Design the pinion that drives a 1.9 t carriage along a hardened rack of module 4 with straight teeth, 40 mm high.

The gearbox shaft points down. It is 40 mm in diameter and 41 mm long below its shoulder, with a 12 mm key, and the shoulder lies 4 mm above the rack's top. A 50 mm washer on the shaft's end clamps the pinion against the shoulder. The distance from shaft to rack can be set at assembly.

The shaft gives 500 N m at peak and turns at 300 rpm at most. The carriage needs at least 1.1 m/s, and 10.5 kN at peak. A felt wheel greases the rack; dust is about. 200 a year.

Speed and force bracket the tooth count. At 5 turns a second, 1.1 m/s needs at least 18 teeth; 500 N m and 10.5 kN allow 23. I take 21: 264 mm a turn gives 1.3 m/s, and 500 N m / 0.042 m gives 11.9 kN. With that count the teeth are not undercut, and nearly 13 mm of metal remains between keyway and tooth root.

The pinion is 42 mm long, 1 mm more than the shaft, so the washer clamps the gear and not the shaft's end. Of that length 38 mm meets the rack. Root bending at peak is about 11,900 / (38 x 4 x 0.33) = 240 MPa, which calls for a hardened tooth. I choose 16MnCr5: turned, broached for the key, hobbed and case-hardened, with the bore ground afterwards to run true. The blank is a plain cylinder without a hub.

The part in CadQuery (millimetres):

```python
"""Track pinion."""

from math import acos, cos, degrees, pi, radians, sin, tan
import cadquery as cq

KEYWAYS = {19: (6, 12.3), 32: (10, 19.3), 40: (12, 23.3)}  # DIN 6885: width, and reach from the axis


def polar(radius, angle):
    return radius * cos(radians(angle)), radius * sin(radians(angle))


LEAD_IN = 0.4
BACKLASH = 0.1
RACK_MODULE = 4
TRACK_PINION = (RACK_MODULE, 21, 0, 42)  # module, teeth, start, end
OUTPUT_D = 40


def gap_flank(module, teeth, backlash=BACKLASH, heights=(-1.25, -0.95, -0.5, 0, 0.5, 1)):
    """(radius, angle from the middle of a gap) up one involute flank, 20 degrees pressure angle."""
    r, pressure = module * teeth / 2, radians(20)

    def angle(at):
        roll = acos(min(1, r * cos(pressure) / at))
        return (pi * module / 2 + backlash) / (2 * r) - tan(pressure) + pressure + tan(roll) - roll
    fillet_widths = {-1.25: 0.3, -0.95: 0.55}
    return [(at, min(angle(at), fillet_widths.get(k, 2) * module / at)) for k in heights for at in [r + k * module]]


def gear_body(module, teeth, start, end):
    """A spur gear with a tooth on +x."""
    flank, step = gap_flank(module, teeth), 360 / teeth
    rim = cq.Workplane("XY", origin=(0, 0, start))
    for k in range(teeth):
        rise, fall = ([polar(r, k * step + side * (step / 2 - degrees(a))) for r, a in flank] for side in (-1, 1))
        rim = rim.moveTo(*rise[0]) if k == 0 else rim.lineTo(*rise[0])
        rim = (
            rim.spline(rise[1:], includeCurrent=True)
            .threePointArc(polar(flank[-1][0], k * step), fall[-1])
            .spline(fall[-2::-1], includeCurrent=True)
        )
    return rim.close().extrude(end - start)


def keyway(bore, start, end):
    width, reach = KEYWAYS[bore]
    return cq.Workplane("XY", origin=(0, 0, start)).box(reach, width, end - start, centered=(False, True, False))


def keyed_pinion(bore, gear):
    module, teeth, start, end = gear
    return (
        gear_body(module, teeth, start, end)
        .faces(">Z").workplane(origin=(0, 0, 0)).hole(bore)
        .edges(cq.selectors.RadiusNthSelector(0)).chamfer(LEAD_IN)
        .cut(keyway(bore, start, end))
    )


result = keyed_pinion(OUTPUT_D, TRACK_PINION)
```
